Design the lower half of a pool robot's outer body; 40,000 a year. Positions are x from the middle, y forward and z up, from the floor under the rear axle.

- Chassis: 8 mm screw posts end at (±68, 6.5, 111) and (±84, 276, 121). The shell's lower edge follows the chassis's upper edge: z 109.5 at the tail, 118.5 from y 26 to 63, 103.5 from y 82 to 184, 124.5 from y 228 to 264 and 109.5 at the nose. Just inside the tail, at y 5 to 7, a chassis wall 90 mm wide stands up to z 121 and shuts the notch there.
- Tracks: they run at x 104.5 to 144.5 on both sides, and their tops fall from z 114 at y 0 to z 102 at y 260.
- Upper shell: the seam's half width and height are 108.5/236.5 at y 5, 130/211 at y 155 and 104.5/190 at y 305. A tongue inside it reaches 3 mm down. Sockets of 8.3 mm end at (±102, 78, 165) and (±102, 226, 157).
- Cable: a 16 mm bend relief passes the tail lengthwise at x 41, z 165. Its clamp sits at z 189.5, with screws at x 33 and 49, y -9.
- Filter: it drops in between y 98 and 249.

The robot hangs nose up, with 130 N, from a hand bar at y 291. It may also be hauled out by its cable, with 130 N on the clamp. The upper shell forms the bar's top. The inside is under slight suction. Expect sun and chlorine.

ASA stands the sun, and injection moulding suits a large curved skin at this volume. The walls are 2.5 mm with about 0.6° of draft. The mould parts along the seam, and only the 16.2 mm cable hole needs a slide. Under the rear floors the legs' walls run on up to 1.5 mm. At an even thickness the back wall would lean in by 0.3 mm there and the flank by 0.1 mm, and catch the mould's lower half. So at the floor they are thicker inside: the flank by 0.2 mm, and the back wall, which is bowed outside but flat inside there, by up to 1.5 mm beside the flank. Their inner faces open downward by 0.5°; the chassis posts clear them by about 0.35 mm.

The hand needs room, so the nose has a recess whose back wall stands about 34 mm behind the bar. This shell forms the bar's underside. Three ribs, 1.8 mm thick, cross it and rise to z 197 inside the upper half, whose rear wall comes to bear on them under load; both halves then share the 130 N.

Along the flanks and tail the rim thins to a 1.15 mm lip, and the upper shell's tongue laps behind it. That lines up the walls and shuts the suction chamber. Four 8 mm posts enter the upper shell's sockets. Floors 2.5 mm thick rest on the chassis posts. Two bosses carry the cable clamp, whose fork spreads the cable's pull over the tail wall, and two thin ramps behind the recess guide the filter down.

CAD program (CadQuery, mm):

```python
"""Lower shell."""

import math
import cadquery as cq

WALL = 2.5
DRAFT, LEAST = 0.011, 0.0095  # run over rise: about 0.6 degrees on walls, 0.55 on seats and bores
SHUT = 0.07  # the same, 4 degrees, at the edges of windows where one half of the mould shuts on the other
ROOT = WALL / 2
SEAM = 0.3  # gap that shows between two shells
SEAT = 0.05  # between faces that bear on each other and shut the suction chamber
LIP_WALL, LAP = 1.15, 3  # the lower shell's lip, and how far the upper shell's tongue reaches down behind it
FAR = 400  # reach of a tool that cuts right through
PILOT, CLEAR, BOSS = 2.8, 3.9, 8  # pilot hole, clearance hole and boss for a 3.5 thread-forming screw
SIDE_X = 100
DECK = [(0, 109.5), (10, 109.5, 5), (26, 118.5, 5), (63, 118.5, 6), (82, 103.5, 6), (184, 103.5, 14), (228, 124.5, 18), (264, 124.5, 16), (291, 111.5, 6), (312, 109.5)]
REAR_FEET, FRONT_FEET = (68, 6.5, 111), (84, 276, 121)  # x, y, z of the lower shell's screws
ROW_START, ROW_STEP, SECTIONS = -45, 50, 15
SEAM_ROWS = [(89, 244), (108.5, 236.5), (121.5, 228.5), (129, 219.5), (130, 211), (125.5, 203), (116, 196), (104.5, 190)]
BELLY_ROWS = [
    (86.5, 178, 70, 160, 66),
    (105, 164, 85, 147, 81),
    (116, 149, 95, 133, 92),
    (120.5, 135, 100, 121, 99),
    (120, 125, 100.5, 112, 99.5),
    (115.5, 119, 100.5, 106, 99.5),
    (108.5, 116, 99, 104, 98),
    (97, 114, 91, 103, 90),
]
NOSE = [(0, 306), (80, 301.5, 17), (106, 287, 8), (128, 254)]  # from above, at its foot
NOSE_FOOT = 122
TAIL = [(49, -28.5, 2), (61, -36, 4), (135, 0)]  # from above, at the seam
TAIL_UNDER = [(95, 34), (150, 22), (173, 0.7), (260, -0.3)]  # upright below the seam
WHEEL_ARCH = (243, 36, 88, 1.15)  # y, z, radius at the chassis, flare
NOSE_ARCH = [(75, NOSE_FOOT, 3), (55, 184, 6)]  # the upper shell's opening, from the front
RECESS, RECESS_Y = [(81, 90), (54.5, 176, 4)], 255.4
TAIL_RECESS_Y, TAIL_RECESS_Z = 2, 175
CREASE = 2.5  # radius of the body's edges
POCKET_Z = 197
BAR_Y = 291
BAR_R = 255
WELL_X = 102
WELLS = [(WELL_X, 78, 165), (WELL_X, 226, 157)]  # x, y, z of the upper shell's screws
NOSE_LAP = 2.95  # the lower shell's front wall lies so deep, and its rim bears inside the nose
CABLE_AT = (41, 165)
RELIEF_D = 16
CLAMP_Y = 4.5
CLAMP_Z = 189.5
CLAMP_SCREWS = [(CABLE_AT[0] + sx * 8, -9) for sx in (1, -1)]
CAN_Y = (98, 249)
CAN_GUIDES = (222, 26, 45)  # the second is the x of this shell's two ramps, which lead the filter's foot home


def at_x(x):
    return cq.Plane(origin=(x, 0, 0), xDir=(0, 1, 0), normal=(1, 0, 0))


def at_y(y):
    return cq.Plane(origin=(0, y, 0), xDir=(1, 0, 0), normal=(0, -1, 0))


def at_z(z):
    return cq.Plane(origin=(0, 0, z), xDir=(1, 0, 0), normal=(0, 0, 1))


def padded(corners):
    return [(*c, 0, 0)[:4] for c in corners]


def profile(plane, corners):
    """A wire through corners (u, v, blend, bow). blend: how far from the corner its rounding starts; bow: how far the side that follows bulges to its right."""
    corners = padded(corners)
    sides = []
    for (u0, v0, blend0, bow), (u1, v1, blend1, _) in zip(corners, corners[1:] + corners[:1]):
        a, b = plane.toWorldCoords((u0, v0)), plane.toWorldCoords((u1, v1))
        pole = (a + b) * 0.5 + (b - a).normalized().cross(plane.zDir) * (2 * bow)
        t0, t1 = blend0 / (b - a).Length, 1 - blend1 / (b - a).Length
        sides.append((a, bow, [a * ((1 - s) * (1 - t)) + pole * (s + t - 2 * s * t) + b * (s * t) for s, t in ((t0, t0), (t0, t1), (t1, t1))]))
    edges = []
    for (_, _, before), (corner, bow, poles) in zip(sides[-1:] + sides, sides):
        if (poles[0] - before[2]).Length > 1e-6:
            edges.append(cq.Edge.makeBezier([before[2], corner, poles[0]]))
        edges.append(cq.Edge.makeBezier(poles) if bow else cq.Edge.makeLine(poles[0], poles[2]))
    return cq.Wire.assembleEdges(edges)


def prism(wire, *reaches):
    """A wire's face drawn along each of the given vectors."""
    face = cq.Face.makeFromWires(wire)
    first, *others = [cq.Solid.extrudeLinear(face, cq.Vector(*reach)) for reach in reaches]
    solid = first.fuse(*others) if others else first
    return cq.Workplane(obj=solid.clean())


def loft(wires, ruled=False):
    return cq.Workplane(obj=cq.Solid.makeLoft(wires, ruled).clean())


def mirrored(half):
    """The whole outline from its right half, which runs from the bottom to the top."""
    half = padded(half)
    left = [(-u, v, blend, half[k - 1][3] if k else 0) for k, (u, v, blend, _) in enumerate(half) if u]
    return half + left[::-1]


def inset(corners, by):
    """An anticlockwise outline moved inward."""
    corners, moved = padded(corners), []
    for before, (u, v, blend, bow), after in zip(corners[-1:] + corners, corners, corners[1:] + corners[:1]):
        a, b = math.atan2(v - before[1], u - before[0]), math.atan2(after[1] - v, after[0] - u)
        turn = math.remainder(b - a, math.tau) / 2
        reach = by / math.cos(turn)
        moved.append((u - reach * math.sin(a + turn), v + reach * math.cos(a + turn), blend and max(blend - by * math.tan(turn), 0.8), bow))
    return moved


def oblong(half, v0, v1, blend=0):
    return mirrored([(half, v0, blend), (half, v1, blend)])


def bowed(a, b, lean):
    """The bow of a side from a up to b that still leans by lean degrees at its more upright end."""
    return math.dist(a, b) / 4 * math.tan(math.atan2(abs(b[0] - a[0]), b[1] - a[1]) - math.radians(lean))


def row_at(rows, y):
    """A row of sizes at any y, on a natural cubic spline through the listed ones."""
    k = min(int((y - ROW_START) / ROW_STEP), len(rows) - 2)
    t, row = (y - ROW_START) / ROW_STEP - k, []
    for v in zip(*rows):
        m = [0.0] * len(v)
        for _ in range(30):
            for i in range(1, len(v) - 1):
                m[i] = (6 * (v[i - 1] - 2 * v[i] + v[i + 1]) - m[i - 1] - m[i + 1]) / 4
        row.append((1 - t) * v[k] + t * v[k + 1] + (((1 - t) ** 3 - (1 - t)) * m[k] + (t**3 - t) * m[k + 1]) / 6)
    return row


def across(corners, half=FAR):
    """A side profile (y, z) drawn across the robot."""
    return prism(profile(at_x(0), corners), (half, 0, 0), (-half, 0, 0))


def lengthwise(corners, y0, y1):
    """A front profile (x, z) drawn along the robot."""
    return prism(profile(at_y(y0), corners), (0, y1 - y0, 0))


def upright(corners, z0, z1, draft=0.0):
    """A plan drawn from z0 up or down to z1, narrowing by draft on the way."""
    if draft:
        return loft([profile(at_z(z0), corners), profile(at_z(z1), inset(corners, draft * abs(z1 - z0)))], ruled=True)
    return prism(profile(at_z(min(z0, z1)), corners), (0, 0, abs(z1 - z0)))


def pin(centre, d, h0, h1, draft=0.0, plane=at_z(0)):
    """A round boss or core pin along the plane's normal, d across at h0 and narrowing by draft toward h1."""
    base = cq.Plane(plane.toWorldCoords((*centre[:2], h0)), plane.xDir, plane.zDir * math.copysign(1, h1 - h0))
    length = abs(h1 - h0)
    solid = cq.Solid.makeCone(d / 2, d / 2 - draft * length, length) if draft else cq.Solid.makeCylinder(d / 2, length)
    return cq.Workplane(obj=solid.moved(cq.Location(base)))


def pilot(centre, h0, h1):
    """The cored hole for a thread-forming screw."""
    return pin(centre, PILOT, h0, h1, LEAST)


def side_pin(centre, d, x0, x1, draft=0.0):
    return pin(centre, d, x0, x1, draft, at_x(0))


def block(x0, x1, y0, y1, z0, z1):
    return cq.Workplane("XY", origin=(min(x0, x1), min(y0, y1), min(z0, z1))).box(abs(x1 - x0), abs(y1 - y0), abs(z1 - z0), centered=False)


def rectangle(u0, u1, v0, v1, blend=0):
    (u0, u1), (v0, v1) = sorted((u0, u1)), sorted((v0, v1))
    return [(u1, v0, blend), (u1, v1, blend), (u0, v1, blend), (u0, v0, blend)]


def pair(shape):
    return shape.mirror("YZ", union=True)


def sharp_edges(part):
    """The outside corners of a solid."""
    found = []
    for solid in part.solids().vals():
        for edge in solid.Edges():
            faces = edge.ancestors(solid, "Face").Faces()
            if len(faces) != 2:
                continue
            at = edge.positionAt(0.5)
            a, b = [face.normalAt(at) for face in faces]
            # a step along one face's normal and against the other's leaves the solid only at an outside corner
            if math.degrees(a.getAngle(b)) > 40 and not solid.isInside(at + (a - b) * 0.05):
                found.append(edge)
    return found


STATIONS = [ROW_START + k * ROW_STEP * (len(SEAM_ROWS) - 1) / (SECTIONS - 1) for k in range(SECTIONS)]


def belly(depth=0):
    """Flanks, belly chamfer and waist below the seam."""
    sections = []
    for y in STATIONS:
        (w, seam), (crease_x, crease_z, waist_x, waist_z, foot_x) = row_at(SEAM_ROWS, y), row_at(BELLY_ROWS, y)
        end = (w + 0.1, seam + 7)
        half = [(foot_x, 85), (waist_x, waist_z, 2), (crease_x, crease_z, 3.5, bowed((crease_x, crease_z), end, 0.9)), end]
        sections.append(profile(at_y(y), inset(mirrored(half), depth)))
    return loft(sections)


def nose_plan(depth, back):
    return [(x, y - back, blend, bow) for x, y, blend, bow in inset(mirrored([(150, -70), (150, 240)] + NOSE[:0:-1] + [(*NOSE[0], 55)]), depth)]


def tail_plan(depth, forward):
    return [(x, y + forward, blend, bow) for x, y, blend, bow in inset(mirrored([TAIL[0], (*TAIL[1], 1.5), TAIL[2], (150, 10), (150, 330)]), depth)]


def under_seam(lift):
    """All that lies under the sloping seam between the shells."""
    line = [(y, row_at(SEAM_ROWS, y)[1] + lift) for y in STATIONS]
    outline = (
        cq.Workplane("YZ")
        .spline(line)
        .lineTo(FAR, line[-1][1])
        .lineTo(FAR, 0)
        .lineTo(-FAR, 0)
        .lineTo(-FAR, line[0][1])
        .close()
    )
    return prism(outline.val(), (FAR / 2, 0, 0), (-FAR / 2, 0, 0))


def lap_reach(low):
    """Where the shells lap: along both flanks and round the tail, from low to just over the seam."""
    return (
        under_seam(1)
        .cut(under_seam(low))
        .intersect(upright(mirrored([(150, -60), (150, 260), (80, 260), (80, 200)]), 150, 300))
    )


def deck(lift=0):
    """All that lies under the chassis's upper edge."""
    return across([(330, -10), (330, DECK[-1][1] + lift)] + [(y, z + lift, *rest) for y, z, *rest in DECK[::-1]] + [(-60, DECK[0][1] + lift), (-60, -10)], FAR / 2)


def lower_front(depth, draft):
    """All that lies behind a face at some depth under the nose, drafted from the height of the seam."""
    return loft([profile(at_z(h), nose_plan(depth + draft * (SEAM_ROWS[-1][1] - h), 1.7)) for h in (80, 260)], ruled=True)


def nose_rebate():
    """Takes the upper shell's nose, so that the frame of the recess lies flush with it."""
    return (
        block(-180, 180, 262, 328, 100, 230)
        .cut(lower_front(NOSE_LAP, -LEAST))
        .cut(lengthwise(inset(mirrored([(190, 40), (190, NOSE_FOOT)] + NOSE_ARCH), SEAM), 250, 330))
    )


def lower_body(depth=0):
    """The lower shell as one solid."""
    y, z, r, flare = WHEEL_ARCH
    ends = loft([profile(at_z(h + depth * 0.35), tail_plan(depth * 1.15, forward)) for h, forward in TAIL_UNDER], ruled=True)
    # under the nose, and up behind the carrying bar
    recess = (
        upright(inset(mirrored([(47.8, 250), (56.1, 302)]), -depth), 170, 215, DRAFT)
        .intersect(pin((0, BAR_Y - BAR_R), 2 * (BAR_R + 0.4 + depth), 170, 215, DRAFT))
        .union(lengthwise(inset(mirrored(RECESS), -depth), RECESS_Y - depth - 5, 330))
        .intersect(across([(330, 60), (330, 260), (RECESS_Y + 3 - depth, 260), (RECESS_Y - depth, 60)]))
    )
    body = belly(depth).intersect(ends)
    if not depth:  # the rear corners, above and below the belly's chamfer
        body = (
            body.edges()
            .filter(lambda e: e.positionAt(0.5).y < 40 and abs(e.positionAt(0.5).x) > 75 and abs(e.startPoint().z - e.endPoint().z) > 30)
            .fillet(CREASE)
        )
    body = (
        body.intersect(lower_front(NOSE_LAP + 0.9 * depth if depth else 1, DRAFT))
        .cut(pair(side_pin((y, z), 2 * (r - 12 * flare + depth * math.hypot(1, flare)), SIDE_X - 12, 140, -flare)))
        .cut(recess)
        .cut(upright(inset(mirrored([(72, -60), (51, TAIL_RECESS_Y + 1, 3)]), -depth), 80, TAIL_RECESS_Z + depth, DRAFT * 1.5))
    )
    if not depth:  # the tail panel's lower edge
        body = (
            body.edges()
            .filter(lambda e: abs(e.positionAt(0.5).z - TAIL_RECESS_Z) < 0.01 and e.positionAt(0.5).y < -25 and abs(e.positionAt(0.5).x) < 58)
            .fillet(CREASE)
        )
    return body


def over_lower_shell():
    """All that lies above the lower shell's rim."""
    return (
        block(-190, 190, -90, 340, 150, 340)
        .cut(under_seam(-SEAM / 2))
        # round the hand hole the shells bear on each other
        .cut(under_seam(SEAM / 2 - SEAT).intersect(upright(oblong(62, 245, 294), 150, 300)))
    )


def tail_notch():
    return lengthwise(mirrored([(46, 104), (36, 117.5, 2)]), -10, 9)


def rear_foot_pockets():
    """The room under the floors in the rear legs. It opens downward, though the legs' walls lean in, so that the mould's lower half draws."""
    x, y, z = REAR_FEET
    plan = [(x + 12.7, y + 1.33), (x + 14.2, y + 7), (x - 22.5, y + 7), (x - 22.5, y - 1.05), (x - 18.2, y - 1.05), (x - 6.8, y - 8.15)]
    return pair(upright(plan, z, z - 3, -LEAST))


def front_foot_pockets():
    """The room under the floors in the nose's feet, out to the slanting front wall."""
    x, y, z = FRONT_FEET
    plan = lambda out: [(x + 7 + out, y - 8), (x + 7 + out, y + 12 - out * 6.5 / 14), (x - 7, y + 18.5), (x - 7, y - 8)]
    return pair(loft([profile(at_z(z - down), inset(plan(SHUT * down), -DRAFT * down)) for down in (0, 12)], ruled=True))


def foot_pads():
    """Those floors, through which the screws go into the chassis."""
    (rx, ry, rz), (fx, fy, fz) = REAR_FEET, FRONT_FEET
    front = upright(rectangle(fx - 22, fx + 6.5, fy - 7, fy + 25), fz - 11, fz + WALL, DRAFT)
    return pair(block(rx - 22, rx + 22, ry - 14, ry + 6, rz - 2, rz + WALL).union(front))


def bar_ribs():
    """Cross the carrying bar, and stand up into its upper half, which bears on them."""
    ribs = cq.Workplane()
    for x in (-30, 0, 30):
        sag = x**2 / (2 * BAR_R)
        ribs = ribs.union(upright(rectangle(x - 0.9, x + 0.9, BAR_Y - sag + 1.4, BAR_Y - sag / 3 + 8.2), RECESS[1][1] + 1, POCKET_Z, LEAST))
    return ribs.cut(pin((0, BAR_Y - BAR_R), 2 * (BAR_R + WALL + 0.45), SEAM_ROWS[-1][1], 200, -LEAST))


def cable_hole():
    return pin(CABLE_AT, RELIEF_D + 0.2, -CLAMP_Y, 60, -LEAST, at_y(0))


def front_guides():
    """Ramps behind the nose's recess that lead the canister's foot home."""
    y, x = CAN_Y[1] - 3.2, CAN_GUIDES[1]
    ramp = across([(y, 126), (RECESS_Y - 1, 126), (RECESS_Y - 0.4, 180), (RECESS_Y - 1, 180), (y + 0.2, 133)])
    return pair(ramp.intersect(upright(rectangle(x - 1.1, x + 1.1, y - 5, RECESS_Y + 5), 125, 181, LEAST)))


NICHE_Y = 7

room = lower_body(WALL).cut(foot_pads())
corners = [(e, e.positionAt(0.5)) for e in sharp_edges(room)]
# behind the tail panel, down the rear legs, and behind the frame of the nose's recess
tail_corners = [e for e, at in corners if at.y < -24 and abs(at.z - TAIL_RECESS_Z - WALL) < 0.01]
leg_corners = [e for e, at in corners if at.y < 6 and 80 < abs(at.x) < 83 and 114 < at.z < 151]
nose_corners = [e for e, at in corners if at.y > 293 and abs(at.x) < 74 and 124 < at.z < 179 and e.Length() > 20]
room = room.newObject(tail_corners + leg_corners + nose_corners).fillet(ROOT)
for x, y, z in WELLS:
    room = room.cut(pair(pin((x, y), BOSS, z, 100, -DRAFT)))

shell = (
    lower_body()
    .cut(room)
    .cut(over_lower_shell())
    .cut(lower_body(LIP_WALL).intersect(lap_reach(-LAP - SEAT)))
    .cut(nose_rebate())
    .union(bar_ribs())
    .union(front_guides())
    .cut(deck(SEAT))
    .cut(tail_notch())
    .cut(upright(oblong(45.3, NICHE_Y - 2, NICHE_Y + 3), 105, 121, -LEAST))
    .cut(rear_foot_pockets())
    .cut(front_foot_pockets())
)
for (x, y, z), cored in zip(WELLS, (30, 28)):
    shell = shell.cut(pair(pilot((x, y), z, z - cored)))
for x, y, z in (REAR_FEET, FRONT_FEET):
    shell = shell.cut(pair(pin((x, y), CLEAR, z - 1, z + 4)))
# the floating cable's hole, and the bosses for its clamp
for at in CLAMP_SCREWS:
    shell = shell.union(pin(at, BOSS, TAIL_RECESS_Z + 1, CLAMP_Z, DRAFT))
shell = shell.cut(cable_hole())
for at in CLAMP_SCREWS:
    shell = shell.cut(pilot(at, CLAMP_Z, TAIL_RECESS_Z + 2))

result = shell
```
